A 16 kg battery slides into a sheet-metal tray and is held at the front by a screw through an ear on each side; behind each ear, something must take that screw. The ear is 3 mm thick with a 6.6 mm hole, 15.7 mm in from the tray's upright flange and 30 above its floor, and the flange, 2.28 thick and 50 high, has two 4.5 mm holes at the same height, 8 and 22 mm behind the ear. The battery passes 26.7 mm from the flange as it slides in, braking at 3 m/s² pulls each ear with about 24 N, the screw is undone at every battery change, and 1,200 pieces a year are needed, half for the left side and half for the right.

The gap between battery and flange is 26.7 mm, and 25.4 mm square bar fits it with 1.3 mm to spare. I saw 30 mm lengths of 6061-T6 and tap them; no face needs milling.

The front face takes an M6 thread, 15 mm deep, because this screw is used at every battery change and 24 N is nothing to it. The hole sits 3 mm off the bar's middle, to meet the ear. That also keeps it 2.6 mm clear of the two M4 holes that come in from the flange side.

All three threads lie at mid height. A block turned over therefore fits the other side of the tray, and one part serves both. Centred 30 mm above the floor, it reaches from 17 to 43 mm and stays within the flange.

CAD program (OpenSCAD, mm):

```openscad
// Ear block. Takes the screw of a battery's ear in its face, z = 0; its +x side lies on the tray's flange

$fn = 96;
eps = 0.01;

GAUGE_13 = 2.28;
PITCH = [[3, 0.5], [4, 0.7], [5, 0.8], [6, 1], [8, 1.25], [12, 1.75]];
TAP_DRILL = [[3, 2.5], [4, 3.3], [5, 4.2], [6, 5], [8, 6.8], [12, 10.2]];
BATTERY_EAR_AT = [171, 30];
TRAY_HALF = 189;
EAR_BLOCK = 25.4;
EAR_BLOCK_LENGTH = 30;
EAR_BLOCK_SCREWS = [-8, -22];
EAR_BLOCK_X = TRAY_HALF - GAUGE_13 - EAR_BLOCK / 2;

// Down from the origin
module drilled(d, depth) {
    translate([0, 0, -depth])
        cylinder(d = d, h = depth + eps);
}

module tapped_blind(size, depth) {
    drilled(size, depth);
    drilled(lookup(size, TAP_DRILL), depth + 3 * lookup(size, PITCH));
}

half = EAR_BLOCK / 2;

difference() {
    translate([-half, -half, -EAR_BLOCK_LENGTH])
        cube([EAR_BLOCK, EAR_BLOCK, EAR_BLOCK_LENGTH]);

    translate([BATTERY_EAR_AT[0] - EAR_BLOCK_X, 0, 0])
        tapped_blind(6, 15);

    for (z = EAR_BLOCK_SCREWS)
        translate([half, 0, z])
            rotate([0, 90, 0])
                tapped_blind(4, 8);
}
```
